- Holds two optical units up in their seats in a module's upper shell, and closes the gap under the shield wall against 10 GHz leakage.
- Datum (mm): centre line; y rearward from the cage stop; z up from the underside.
- Units: axes x ±3.125, z 4.3; necks Ø3.0 from y 3.9 to 6.2, then sleeves Ø5.2 to y 10.5.
- Shield wall: y 3.9 to 6.1, underside z 1.955, with a slot under each neck, 3.1 wide at the neck and 3.18 at the bottom.
- Upper seats for the sleeves: y 8.2 to 9.4.
- Cover's floor: z 1.1, about 10.2 wide, y 3.9 to 9.6; it closes from below and supplies the force.
- Metal tolerances of about 0.1 must not leave a unit loose.
- 0 to 70 °C; 200,000 a year.

One part has to press, take up tolerance and conduct. Silicone filled with nickel-graphite does all three, moulded in two halves with a flat back that lies on the cover.

Each place is drawn into what it presses, by an amount that suits its depth:
- under the necks, 0.3 of 2.0;
- under the sleeves, 0.2 of 0.8;
- under the shield wall, 0.15 of 1.0.

That is about 15% under the necks and the wall, and 25% under the sleeves, where the saddle is shorter, so no spot takes all the load.

Two blades, 3.3 wide, rise into the 3.1 slots and grip their walls, which closes the openings below the necks. They stop at z 3.6, with round hollows that cradle the necks. Behind the wall, a saddle at y 8.2 to 9.4 pushes each sleeve straight into its upper seat, so the unit is held at two points and cannot tilt out of its seats, even with the metal 0.1 off. A 0.5 web joins the two, so assembly handles a single piece.

The sleeves get more than 15% because of the tolerance: with a squeeze of 0.1, metal that is 0.1 off takes up the whole of it, and only the neck is still held. The 0.2 leaves 0.1 at the loose limit. At the tight limit it is 0.3 of 0.8, or 38%, but only along the sleeve's lowest line.

CAD program (OpenSCAD, mm):

```openscad
// Optics retainer. Drawn unsqueezed: the cover presses it against the shield wall, and the optical units into their seats.

$fn = 96;

PLAY = 0.1;
PORT = 4.69;
PORT_PITCH = 6.25;
AXIS_Z = 4.3;
FERRULE_REACH = 9.9;
CATCH_Y = -6.0;
OPTICAL_Y = CATCH_Y + FERRULE_REACH;
SEAM = AXIS_Z - PORT / 2;
PORTS = [for (side = [-1, 1]) side * PORT_PITCH / 2];
NECK_D = 3.0;
NECK_END = 6.1;
SLEEVE_D = 5.2;
SADDLE_Y = [8.2, 9.4];
OPTICS_FLOOR = 1.1;
RETAINER_T = 0.5;
BLADE_TOP = 3.6;
// of the retainer; each is more than the metal's tolerance of 0.1
NECK_SQUEEZE = 0.3;
SLEEVE_SQUEEZE = 0.2;
WALL_SQUEEZE = 0.15;
CLAMP_X = 5.1;

front = OPTICAL_Y + 2 * PLAY;
rear = NECK_END - 2 * PLAY;
blade = NECK_D / 2 + 1.5 * PLAY;

eps = 0.01;

// A block from y0 to y1, with a rectangle between these limits as its section.
module span(y0, y1, u0, u1, v0, v1) {
    translate([u0, y0, v0])
        cube([u1 - u0, y1 - y0, v1 - v0]);
}

// A cutter along y at each port, open at both ends.
module bores(y0, y1, z, d) {
    for (x = PORTS)
        translate([x, y1 + eps, z])
            rotate([90, 0, 0])
                cylinder(d = d, h = y1 - y0 + 2 * eps);
}

// seal under the wall, with blades that fill the cradles
module seal() {
    difference() {
        union() {
            span(front, rear, -CLAMP_X, CLAMP_X, OPTICS_FLOOR, SEAM + WALL_SQUEEZE);
            for (x = PORTS)
                span(front, rear, x - blade, x + blade, OPTICS_FLOOR, BLADE_TOP);
        }
        bores(front, rear, AXIS_Z + NECK_SQUEEZE, NECK_D);
    }
}

// saddle under the sleeves
module saddle() {
    difference() {
        span(SADDLE_Y[0], SADDLE_Y[1], -CLAMP_X, CLAMP_X, OPTICS_FLOOR, SEAM + WALL_SQUEEZE);
        bores(SADDLE_Y[0], SADDLE_Y[1], AXIS_Z + SLEEVE_SQUEEZE, SLEEVE_D);
    }
}

union() {
    // floor
    span(front, SADDLE_Y[1], -CLAMP_X, CLAMP_X, OPTICS_FLOOR, OPTICS_FLOOR + RETAINER_T);
    seal();
    saddle();
}
```
